In a battery toy, a small brushed motor drives a nylon crown wheel at right angles through this pinion. Distances run along the motor's shaft from its free end.

- Shaft: 2 mm, knurled at the end. The motor's boss begins at 8.3 mm.
- Crown wheel: 24 teeth, module 0.5, 20°. Its axis lies 3.8 mm beyond the shaft's end. Its teeth lie 5.8 to 6.7 mm from that axis, so they meet the shaft between 2.0 and 2.9 mm.
- The crown's face lies 2.85 mm to the side of the shaft's axis.
- A second pinion on the crown's axis, 3.1 mm in radius, turns just past the shaft's end.
- Ratio 3 to 1.
- Up to 8,250 rpm; 3.2 mN m at stall, without slipping on the shaft.
- Quiet, and greased once for life.
- 100,000 a year.

A ratio of 3 against 24 teeth asks for 8 teeth. So small a gear, at this volume, is moulded in one shot. Acetal runs well on the nylon crown, since the two are unlike.

The teeth are shifted outward by 0.3 module, which thickens them at the root. The tip circle is then 5.25 mm across and passes the crown's face by 0.2 mm. At stall the tooth force is only 3.2 / 2 = 1.6 N.

The bore is 1.9 mm, 0.1 under the shaft, so the knurl bites when the pinion is pressed on. That leaves 0.5 mm of wall under the tooth roots.

The pinion is 5 mm long and ends flush with the shaft. The crown's teeth fall near its middle, with 2 mm to spare on each side. The second pinion passes its end by 0.7 mm, and the motor's boss stays 3.3 mm away.

CAD program (build123d, mm):

```python
"""Motor pinion."""

import math
from build123d import *

SIDE = Plane.YZ
PLAN = Plane.XY


def polar(radius, angle, centre=(0, 0)):
    return centre[0] + radius * math.cos(math.radians(angle)), centre[1] + radius * math.sin(math.radians(angle))


def join(*shapes):
    add(list(shapes), clean=False)


MODULE, TOOTH_SHIFT, TOOTH_THIN = 0.5, 0.3, 0.05
MOTOR_TEETH = 8
PINION_TEETH = 10
PINION_LENGTH, PINION_BORE = 5, 1.9  # pressed on the shaft's knurl


def gear_face(teeth, shift):
    """Involute teeth of 20 degrees; the first points along the sketch's first axis."""
    pitch, press = MODULE * teeth / 2, math.radians(20)
    base, root, tip = pitch * math.cos(press), pitch + MODULE * (shift - 1.35), pitch + MODULE * (shift + (0.95 if shift > 0 else 1.1))
    low, involute = max(base, root), lambda a: math.tan(a) - a

    def half(r):
        return math.degrees((math.pi / 2 + 2 * shift * math.tan(press) - TOOTH_THIN / MODULE) / teeth + involute(press) - involute(math.acos(min(base / r, 1))))

    edges = []
    for k in range(teeth):
        a, b = 360 * k / teeth, 360 * (k + 1) / teeth
        up, down = ([polar(r, a + s * half(r)) for r in (low, (low + tip) / 2, tip)] for s in (-1, 1))
        floor = [down[0], *([polar(root, a + half(low)), polar(root, b - half(low))] if root < low else []), polar(low, b - half(low))]
        edges += [Edge.make_three_point_arc(*up), Edge.make_line(up[2], down[2]), Edge.make_three_point_arc(*down[::-1])]
        edges += [Edge.make_line(p, q) for p, q in zip(floor, floor[1:])]
    return Face(Wire(edges))


def toothed(teeth, low, high, plane=SIDE):
    """Pinions are shifted out, which thickens their roots, and wheels in. Below the base circle the flanks run straight toward the axis."""
    return Solid.extrude(plane.offset(low) * gear_face(teeth, TOOTH_SHIFT if teeth <= PINION_TEETH else -TOOTH_SHIFT), plane.z_dir * (high - low))


with BuildPart() as pinion:
    join(toothed(MOTOR_TEETH, 0, PINION_LENGTH, PLAN))
    Cylinder(PINION_BORE / 2, 3 * PINION_LENGTH, mode=Mode.SUBTRACT)

result = pinion.part
```
